A robot's elbow is moved by a crank and a long link. Design the pin on which the link turns at the crank.

Datum is the crank's outer face. The crank has a plain 50 mm bore from 0 to 62 mm. A loose spacer ring fills 62 to 76 mm, and the inner rings of a tapered bearing pair, bore 50, fill 76 to 124 mm. Pin, spacer and inner rings must be clamped firmly to the crank, which is open to tools from its outer face. Beyond the bearing there is room 70 mm across and 16 mm deep, under a cap.

The link pulls across the pin with 57 kN at full reach and 160 kN at the motor's peak, swinging slowly both ways. Bearing grease surrounds it. Quantity: 60 a year.

The pull acts in the middle of the bearing pair, 38 mm from the crank. At peak that is 160 x 38 = 6,080 N·m, or 495 MPa in a 50 mm pin; clamping adds 80. Plain carbon steel would yield, so the pin is turned from quenched and tempered 42CrMo4. At full reach the bending is only 176 MPa.

A head of 59 mm, 10 mm thick, bears on the inner ring and fits under the cap. An M20 thread in the other end lets a screw and washer pull head, bearing and spacer against the crank. That end stops 2 mm inside the crank's face, so the washer presses on the crank and not on the pin.

The thread is 38 mm deep, and even its drill hole ends before the crank's inner face, where the bending is greatest. The pin is 0.04 mm under 50, to slide in by hand.

The model, in FreeCAD:

```python
"""Crank pin."""

import FreeCAD as App
import Part
from FreeCAD import Vector

SLIP = 0.04
PITCH = {3: 0.5, 4: 0.7, 5: 0.8, 6: 1, 8: 1.25, 10: 1.5, 12: 1.75, 16: 2, 20: 2.5}
CRANK_BOSS = 62
LINK_SHOULDER = 10
LINK_GAP = 4
BEARINGS = {"33010 pair": (50, 80, 48)}  # bore, outside, width


def tapped(shape, place, m, depth):
    """Blind threads, with the tap drill 2.5 pitches deeper."""
    thread = Part.makeCylinder(m / 2, depth, place)
    drill = Part.makeCylinder(round(m - PITCH[m], 1) / 2, depth + 2.5 * PITCH[m], place)
    return shape.cut(thread).cut(drill)


BORE_33010, _, WIDE_33010 = BEARINGS["33010 pair"]
LINK_SPACER_W = LINK_GAP + LINK_SHOULDER
LINK_STACK = LINK_SPACER_W + WIDE_33010


def make_crank_pin():
    start, edge = 2, 1
    r, head_r = (BORE_33010 - SLIP) / 2, 59 / 2
    shoulder = CRANK_BOSS + LINK_STACK
    top = shoulder + 10
    # half section (r, z), with a lead-in on each outer corner
    section = [
        (0, start),
        (r - edge, start),
        (r, start + edge),
        (r, shoulder),
        (head_r - edge, shoulder),
        (head_r, shoulder + edge),
        (head_r, top - edge),
        (head_r - edge, top),
        (0, top),
        (0, start),
    ]
    profile = Part.Face(Part.makePolygon([Vector(x, 0, z) for x, z in section]))
    pin = profile.revolve(Vector(0, 0, 0), Vector(0, 0, 1), 360)
    return tapped(pin, Vector(0, 0, start), 20, 38)


result = make_crank_pin()
Part.show(result)
```
